Spray hoses run along the outside of a drone's folding arms and must not flap in the rotor wash. This part ties the hose to the arm. The arm's axis is the datum.

- Arm: smooth carbon tube, 40 mm outside; it may not be drilled or scratched. Its outer end is open until the motor is fitted.
- Hose: polyurethane, 8 mm outside, parallel to the arm, its axis 28 mm below.
- It must stay put in vibration, yet let a fitter shift it or change the hose without tools.
- Pesticide, fertiliser, sunlight and rinsing.
- 32,000 a year.

A stretched rubber band grips without screws and can't scratch the carbon. EPDM stands up to sunlight, water and most farm chemicals, and at 32,000 a year a moulded clip is one small shot with nothing to assemble.

The ring is moulded at 38.8 mm for the 40 mm tube. That stretches it by about 3%: enough to hold, and still easy to push along by hand. It goes on over the open end of the arm. The ring is 2.2 mm thick and 8 mm wide.

Below it, a 4 mm web carries an eye at 28 mm. The eye's bore is 7.7 mm, so it pinches the 8 mm hose lightly and the hose can still be drawn through. The clip parts in its middle, with draft both ways, so it needs no slide.

CAD program (OpenSCAD, mm):

```openscad
// Tube hose clip.

$fn = 180;

DRAFT = 1.0;  // mouldings
DEEP_DRAFT = 0.6;  // ribs and bores
TUBE_D = 40;
HOSE_DROP = 28;
HOSE_CLIP_W = 8;

grip = TUBE_D;
reach = HOSE_DROP;
eye = 7.7;
wall = 1.6;

eps = 0.01;

// Half of a section, w across at the parting plane; its sides lean in by taper both ways.
module parted_half(w, half, taper) {
    lean = half * tan(taper);
    polygon([
        [0, -half], [w / 2 - lean, -half], [w / 2, 0],
        [w / 2 - lean, half], [0, half]
    ]);
}

// Round boss or bore, d across at the parting plane.
module post(d, half, taper = DRAFT) {
    rotate_extrude() parted_half(d, half, taper);
}

// Straight web along -y, w across at the parting plane.
module web(w, length, half, taper = DRAFT) {
    rotate([90, 0, 0])
        linear_extrude(length)
            union() {
                lean = half * tan(taper);
                polygon([
                    [-w / 2 + lean, -half], [w / 2 - lean, -half], [w / 2, 0],
                    [w / 2 - lean, half], [-w / 2 + lean, half], [-w / 2, 0]
                ]);
            }
}

difference() {
    union() {
        post(grip + 2 * wall, HOSE_CLIP_W / 2);
        web(4, reach, HOSE_CLIP_W / 2);
        translate([0, -reach, 0]) post(eye + 4, HOSE_CLIP_W / 2);
    }
    post(grip - 2 * 0.6, HOSE_CLIP_W / 2 + eps, -DEEP_DRAFT);
    translate([0, -reach, 0]) post(eye, HOSE_CLIP_W / 2 + eps, -DEEP_DRAFT);
}
```
